Inside a walking robot the battery slides in over the lower deck, where screw heads and cable ties stand up. Something must carry the pack clear of them and soften landings. Positions in mm from the body's centre, x left, y rearward.
- Pack: 42 × 135 × 25, 330 g, tail at y = 89.1. Its underside runs 3 above the deck, level with a sill that starts at y = 90.
- Side walls at x = ±21.8, front wall at y = −46.
- Screw heads Ø4.7, 1.3 high: (−10, 50), (−10, 62).
- Ties 2.5 wide, 12.7 long, 1 high: (0, 78) lying across, (−17.5, 26.5) lying lengthwise.
- A screwdriver comes up through Ø6.5 holes at (±15, 13), (±15, 73) and (±12, −25) before the pack is in.

Yearly need: three.

The sill sets the height, so the pad is 3 mm self-adhesive foam stuck to the deck. It stands 1.7 mm above the tallest screw head. A laser cuts it without a die.

At 38 × 134 mm it lies under almost the whole pack and stays 2.8 mm or more off the side walls, so it can be laid by hand. The pack's 3.2 N is spread over most of 5,000 mm², which hardly dents it.

The openings give 1 mm round each obstacle: Ø6.7 for the screw heads and 4.5 × 14.7 mm for the ties. The driver holes become 7 mm slots that run out through the pad's edge. A closed hole at x = 15 would leave a strip of only 0.5 mm beside it, which would tear when the backing is peeled. The opening for the tie at x = −17.5 crosses the edge anyway.

The part in build123d (millimetres):

```python
"""Battery pad. Open over the access holes, the ties and the fuse holder's screws."""

import math
from build123d import *

BUTTON_HEAD = {2.5: (4.7, 1.3, 1.5), 3: (5.7, 1.65, 2)}  # ISO 7380: head, height, key
ACCESS_D = 6.5  # under each screw of computer and camera
BATTERY = (42, 135, 25)  # three cells, 4500 mAh; it slides out rearward between the hip servos
PAD, PAD_T, PAD_CLEAR = (38, 134), 3, 2  # it rides on foam, which keeps it off the ties and screw heads of the belly
CRADLE_FRONT = -46
BATTERY_END = CRADLE_FRONT + 0.1 + BATTERY[1]  # the front wall prints up to 0.1 proud
BATTERY_Y = BATTERY_END - BATTERY[1] / 2
XT60_PITCH = 7.2
MAIN_HOLDER_Y = 56
MAIN_SCREW_X = -10
MAIN_SCREW_PITCH = 12
MAINS_GROMMET_AT = (-35, 58)
SADDLES = [(0, 78, 90), (MAINS_GROMMET_AT[0] / 2, 26.5, 0)]  # x, y and heading: behind the socket, and in the turn to the grommet
TIE_W = 2.5
TIE_T = 1
POWER_D = 3.5
PC_Y = 43
PC_SCREWS = [(x, y) for x in (-15, 15) for y in (-30, 30)]  # M3 from below
CAMERA_Y = -25
CAMERA_SCREWS = [(-12, 0), (12, 0)]  # M3 from below, into the hinge's lugs
DECK_SCREWS = [(x, PC_Y + y) for x, y in PC_SCREWS] + [(x, CAMERA_Y + y) for x, y in CAMERA_SCREWS]
HOLDER_SCREWS = [(MAIN_SCREW_X, MAIN_HOLDER_Y + side * MAIN_SCREW_PITCH / 2) for side in (1, -1)]
SADDLE_PLACES = [Pos(x, y) * Rot(0, 0, heading) for x, y, heading in SADDLES]
PAIR_W = XT60_PITCH + POWER_D  # over both mains, under the belly

with BuildPart() as pad:
    with BuildSketch():
        with Locations((0, BATTERY_Y)):
            RectangleRounded(*PAD, 2)
        with Locations(*[(x + math.copysign(ACCESS_D, x), y) for x, y in DECK_SCREWS]):
            SlotCenterToCenter(2 * ACCESS_D, ACCESS_D + 0.5, mode=Mode.SUBTRACT)
        with Locations(*SADDLE_PLACES):
            RectangleRounded(TIE_W + PAD_CLEAR, PAIR_W + 2 * TIE_T + PAD_CLEAR, 1, mode=Mode.SUBTRACT)
        with Locations(*HOLDER_SCREWS):
            Circle((BUTTON_HEAD[2.5][0] + PAD_CLEAR) / 2, mode=Mode.SUBTRACT)
    extrude(amount=PAD_T)

result = pad.part
```
